When a slide runs back too hard, its aluminium end plate must hit something solid before the drive's rubber cushion is crushed. That is this part's job.

- It sits on the body's flat front face at an M3 thread, 6.5 mm deep. The face ends 2.5 mm above the thread's centre.
- At home the end plate stands 3.5 mm from that face. A normal overrun squeezes the cushion by a further 0.7 mm, and must not reach the stop.
- The plate has a 5 mm hole through it, centred 2 mm to one side of the thread's axis.
- Worst blow: about 1.4 J, from a 4 kg load falling back.
- The blow must not land on a screw.
- Yearly need: 1,500.

A plain collar of stainless 303, turned on the bar, is enough. It is 2.5 mm high, which leaves 1 mm to the end plate at home: more than the 0.7 mm of a normal overrun.

The diameter is 9 mm because the plate's hole lies almost opposite. A collar no larger than the hole would meet the plate with only part of its face; this one bears round most of its rim. Its top edge stands 2 mm over the end of the body's face, which I accept.

A countersunk M3 screw holds it. The countersink opens to 6.92 mm, 0.2 mm wider than the head, so the head lies 0.1 mm below the face and the collar takes the blow. Edges are broken by 0.3 mm.

The model, in FreeCAD:

```python
"""Home stop."""

import FreeCAD as App
import Part
from FreeCAD import Vector

CLEAR = {1.6: 1.8, 2: 2.4, 3: 3.4, 4: 4.2, 5: 5.5}
SUNK_HEAD = {2: (4.48, 1.3), 3: (6.72, 2)}
EDGE = 0.3  # lead-in and broken edge
STOP_D = 9
STOP_T = 2.5
STOP_HEAD_DOWN = 0.1
STOP_SINK_D = SUNK_HEAD[3][0] + 2 * STOP_HEAD_DOWN  # for an ISO 10642 M3 head

stop = Part.makeCylinder(STOP_D / 2, STOP_T)
stop = stop.makeChamfer(EDGE, [e for e in stop.Edges if isinstance(e.Curve, Part.Circle)])

# 90 degree countersink: as deep to its tip as its radius
sink_r = STOP_SINK_D / 2
hole = Part.makeCylinder(CLEAR[3] / 2, STOP_T + 2, Vector(0, 0, -1))
sink = Part.makeCone(0, sink_r, sink_r, Vector(0, 0, STOP_T - sink_r))
stop = stop.cut(hole).cut(sink)

result = stop.removeSplitter()
Part.show(result)
```
